Cooling water enters a diffusion pump here and chills the body's inlet end, so that oil vapour condenses on the wall. Heights are from the inlet face.
- Wall: 2 mm stainless, 197 mm outside up to 34 mm, widening evenly to 258 mm at 112 mm, then straight to 164 mm. The tube goes on from the narrow end.
- Inlet tee: a tangential socket, 8.2 mm wide and 6 mm deep, at 51.5 mm, 113 mm from the axis.
- Coupling to the next length: a tangential socket, 8.1 mm wide and 6 mm deep, at 148 mm, 134 mm from the axis, 207° round from the tee, counter-clockwise seen from the boiler.
- A lug inside the wall, from 56 to 106 mm, brings in a cold cap's heat.
- Flange nuts and bolts need the first 44 mm.
- Water: 1.2 L/min, 15 to 26 °C, up to 4 bar.
- 400 a year.

Soft copper tube carries heat well and can be drawn tight onto a cone. The sockets call for 8 mm outside. A 0.8 mm wall leaves a 6.4 mm bore, where 20,000 mm³/s / 32 mm² gives 0.6 m/s. At 4 bar the wall sees 0.4 × 3.6 / 0.8 = 1.8 MPa.

The pitch is 17.5 mm, which makes about five and a half turns between tee and coupling. Measured along the wall, no part of it between them is then more than 10 mm from a tube's centre line, and about three turns pass behind the 50 mm lug. The length is 5.5 × π × 252 mm, or 4.4 m.

The turns follow the cone and then the straight part closely, and braze fills the gap. The first turn's near side is at 47.5 mm, clear of the flange's bolts. At each end a bend of 24 mm radius, three diameters, leads into a straight piece that enters the socket by 6 mm.

The part in build123d (millimetres):

```python
"""Inlet coil: the first of three lengths of the body's water coil.
The functions lay out all three, with the two couplings between them and a reducer at the far end. Only the first is built."""

from collections import namedtuple
from math import atan2, ceil, cos, pi, radians, sin, sqrt, tan
from build123d import *

INLET_T = 19
INLET_SOCKET = 9
BODY_R, BULGE_R, WALL = 98.5, 129, 2
BULGE_NECK = 24
BULGE_CONE = 78
BULGE_RIM = 26
BULGE_H = BULGE_NECK + BULGE_CONE + BULGE_RIM
BULGE_SLOPE = atan2(BULGE_R - BODY_R, BULGE_CONE)
BULGE_Z = INLET_T - INLET_SOCKET
COIL_D = 8
PIPE_WALL = 0.8
PIPE_BEND = 13
BRAZE_GAP = 0.12
COIL_Z, COIL_AZ, COIL_PITCH, COIL_BEND = 51.5, 297, 17.5, 24  # the first turn lies 28 behind the flange, clear of nuts and bolt ends
COIL_TURNS, COIL_STEP, COIL_LEAD, REDUCER_AZ = 17, 6, 16, 277
COIL_SWEEP = 360 * COIL_TURNS + REDUCER_AZ - COIL_LEAD - COIL_AZ
COIL_DIPS, DIP_HALF = {14: 7, 15: 15.5, 16: 24}, 60  # in the third length, the last turns duck under the foreline, the pump's outlet pipe
COIL_SPLITS = (5.5 * 360, 12.5 * 360)  # two couplings at the back join the three lengths, 12.4 m in all, as the bender takes 6 m of tube at most
COUPLER_D, COUPLER_L = 9.6, 14
TEE_D = 13.6
TEE_HALF = 14
TUBE_IN = 6
X, Y, Z = Vector(1, 0, 0), Vector(0, 1, 0), Vector(0, 0, 1)


def facing(azimuth, r, z):
    """A plane that faces away from the pump's axis, with y upward."""
    out = X.rotate(Axis.Z, azimuth)
    return Plane(out * r + Z * z, Z.cross(out), out)


Bend = namedtuple("Bend", "start heading toward radius angle pitch")


def pose(bend, share=1):
    """Point, heading and the way to the centre, part way through a bend."""
    start, heading, toward, radius, angle, pitch = bend
    s, c = sin(radians(angle * share)), cos(radians(angle * share))
    rise = heading.cross(toward) * (pitch * angle * share / 360)
    return start + (heading * s + toward * (1 - c)) * radius + rise, heading * c + toward * s, toward * c - heading * s


def corner(before, at, after, radius=PIPE_BEND):
    heading, onward = (at - before).normalized(), (after - at).normalized()
    angle, toward = heading.get_angle(onward), (onward - heading * heading.dot(onward)).normalized()
    return Bend(at - heading * radius * tan(radians(angle / 2)), heading, toward, radius, angle, 0)


def round_body(azimuth, r, z):
    at = facing(azimuth, r, z)
    return at.origin, at.x_dir, -at.z_dir


def winding(run):
    """Pairs of tangent arcs along a run of pitched bends, level at both ends."""
    steps = [(b, (k + 1) / ceil(b.angle / 90)) for b in run for k in range(ceil(b.angle / 90))]
    steps.insert(0, (run[0], 6 / run[0].angle))
    steps.insert(-1, (run[-1], 1 - min(6 / run[-1].angle, 0.5)))
    slopes = [b.pitch / (2 * pi * b.radius) for b, _ in steps]
    a, way_a = run[0][:2]
    for step, slope in zip(steps, [(s + t) / 2 for s, t in zip(slopes, slopes[1:])] + [0]):
        b, heading, toward = pose(*step)
        way_b = (heading + heading.cross(toward) * slope).normalized()
        chord, along = (b - a).length, (b - a).dot(way_a + way_b)
        leg = chord**2 / (along + sqrt(along**2 + 2 * (1 - way_a.dot(way_b)) * chord**2))
        joint = (a + b + (way_a - way_b) * leg) / 2
        first = Edge.make_tangent_arc(a, way_a, joint)
        yield from (first, Edge.make_tangent_arc(joint, first % 1, b))
        a, way_a = b, way_b


def coil_radius(z, d=COIL_D):
    """How far from the axis a tube lies on the body, at a height."""
    lift = d / 2 + BRAZE_GAP
    past_rim = abs(z - BULGE_Z - BULGE_H) - BULGE_RIM - (WALL + lift) * tan(BULGE_SLOPE / 2)
    return max(BULGE_R - max(past_rim, 0) * tan(BULGE_SLOPE), BODY_R) + lift


def coil_height(angle):
    off_foreline = min(abs((COIL_AZ + angle) % 360 - 180) / DIP_HALF, 1)
    return COIL_Z + COIL_PITCH * angle / 360 - COIL_DIPS.get(angle // 360, 0) * cos(radians(90 * off_foreline)) ** 2


def coupler_planes():
    """The two couplings and the reducer lie on the wall, along x."""
    places = [*[(COIL_AZ + angle, coil_height(angle)) for angle in COIL_SPLITS], (REDUCER_AZ, coil_height(COIL_SWEEP))]
    return [facing(azimuth, coil_radius(z, COUPLER_D), z) for azimuth, z in places]


def socketed(run, inlet, outlet):
    """The route of a winding, with straight ends that lead into two fittings."""
    end, heading, _ = pose(run[-1])
    onto, off = Axis(*run[0][:2]).intersect(inlet), Axis(end, heading).intersect(outlet)
    first, last = inlet.from_local_coords((COUPLER_L / 2 - TUBE_IN, 0)), outlet.from_local_coords((TUBE_IN - COUPLER_L / 2, 0))
    return first, [corner(first, onto, run[0].start, COIL_BEND)], run, [corner(end, off, last, COIL_BEND)], last


def body_routes():
    """Three lengths in quarter turns, which slip over the body from its ends and are drawn tight for brazing."""
    start, heading, toward = round_body(COIL_AZ, coil_radius(COIL_Z), COIL_Z)
    at, runs = (start + heading * COIL_PITCH * tan(BULGE_SLOPE) / 8, heading, toward), [[]]
    short = 90 - COIL_LEAD, COIL_PITCH * 90 / (90 - COIL_LEAD)
    for quarter in range(ceil(COIL_SWEEP / 90)):
        radius = sum(coil_radius(COIL_Z + (quarter + k) * COIL_PITCH / 4) for k in (-0.5, 1.5)) / 2
        step = COIL_STEP if quarter // 4 in COIL_DIPS and quarter % 4 > 1 else 90
        for angle in range(90 * quarter, min(90 * quarter + 90, COIL_SWEEP), step):
            bend = Bend(*at, radius, step, (coil_height(angle + step) - coil_height(angle)) * 360 / step)
            if angle in COIL_SPLITS:
                runs.append([Bend(*pose(Bend(*at, radius, COIL_LEAD, 0)), radius, *short)])
            else:
                runs[-1].append(Bend(*at, radius, *short) if angle + step in COIL_SPLITS else bend)
            at = pose(bend)
    tee_socket = Plane((TEE_HALF - COUPLER_L / 2, -coil_radius(COIL_Z, TEE_D), COIL_Z), X, -Y)
    ends = [tee_socket, *coupler_planes()]
    return [socketed(*length) for length in zip(runs, ends, ends[1:])]


route = body_routes()[0]
d = COIL_D
wall = PIPE_WALL

at, *runs, end = route
edges = []
for run in runs:
    if (run[0].start - at).length > 0.01:
        edges.append(Edge.make_line(at, run[0].start))
    at = pose(run[-1])[0]
    edges += winding(run) if run[0].pitch else [Edge.make_tangent_arc(run[0].start, run[0].heading, at)]
if (end - at).length > 0.01:
    edges.append(Edge.make_line(at, end))
path = Wire(edges)
mouths = [Plane(path @ k, z_dir=path % k) * Face(Wire.make_circle(d / 2), [Wire.make_circle(d / 2 - wall)]) for k in (0, 1)]

result = Solid(Shell(mouths + [face for rim in mouths[0].wires() for face in Shell.sweep(rim, path).faces()]))
```
